- Cross member of a welded machine frame, used in three places; 450 a year.
- Its ends meet the flat inner faces of side members 960 mm apart. Those are 50 mm square tube. Under the machine's bed the tops must be level.
- Two of the three carry a cast machine bed. Seats of 60 x 30 mm are welded on top, 435 mm to each side of the middle.
- The bed and all on it weigh about 330 kg. If it rocks on one diagonal, a single seat takes 1,650 N.
- The third runs across the front, over the cabinet doors. A bar 950 long and 40 wide is welded along its top, and a door lock's keeper to its front.
- Indoors, dry; the frame is coated after welding.

The side members settle the outside: 50 mm square tube gives level tops, and the side members' rounded corners leave a groove for the weld. I saw it square to 960 mm from S235 tube, which welds without preparation.

The load sits close to the ends. One seat at 1,650 N, 45 mm from the joint, gives 1,650 × 45 × 915 / 960 = 71 N·m if the ends are taken as free to turn. With a 5 mm wall and rounded corners the section modulus is about 10,800 mm³, so the stress is under 7 MPa. Strength would allow a thinner wall, but 5 mm takes the seat welds without burning through.

There are no holes: everything that it carries is welded on. So one plain length serves all three places and can't be fitted the wrong way round.

The part in FreeCAD (millimetres):

```python
"""Bearer."""

import FreeCAD as App
import Part
from FreeCAD import Vector

TUBE, TUBE_WALL = 50, 5  # outside and wall
FRAME_HALF = 530
CROSS_LENGTH = 2 * (FRAME_HALF - TUBE)


def block(x, y, z, corner):
    """A box of size x, y and z about the origin; its edges along X rounded (corner)."""
    box = Part.makeBox(x, y, z, Vector(-x / 2, -y / 2, -z / 2))
    return box.makeFillet(corner, [e for e in box.Edges if e.BoundBox.XLength > x / 2])


length = CROSS_LENGTH
bore = TUBE - 2 * TUBE_WALL

piece = block(length, TUBE, TUBE, corner=2 * TUBE_WALL)
piece = piece.cut(block(length, bore, bore, corner=TUBE_WALL))

result = piece
Part.show(result)
```
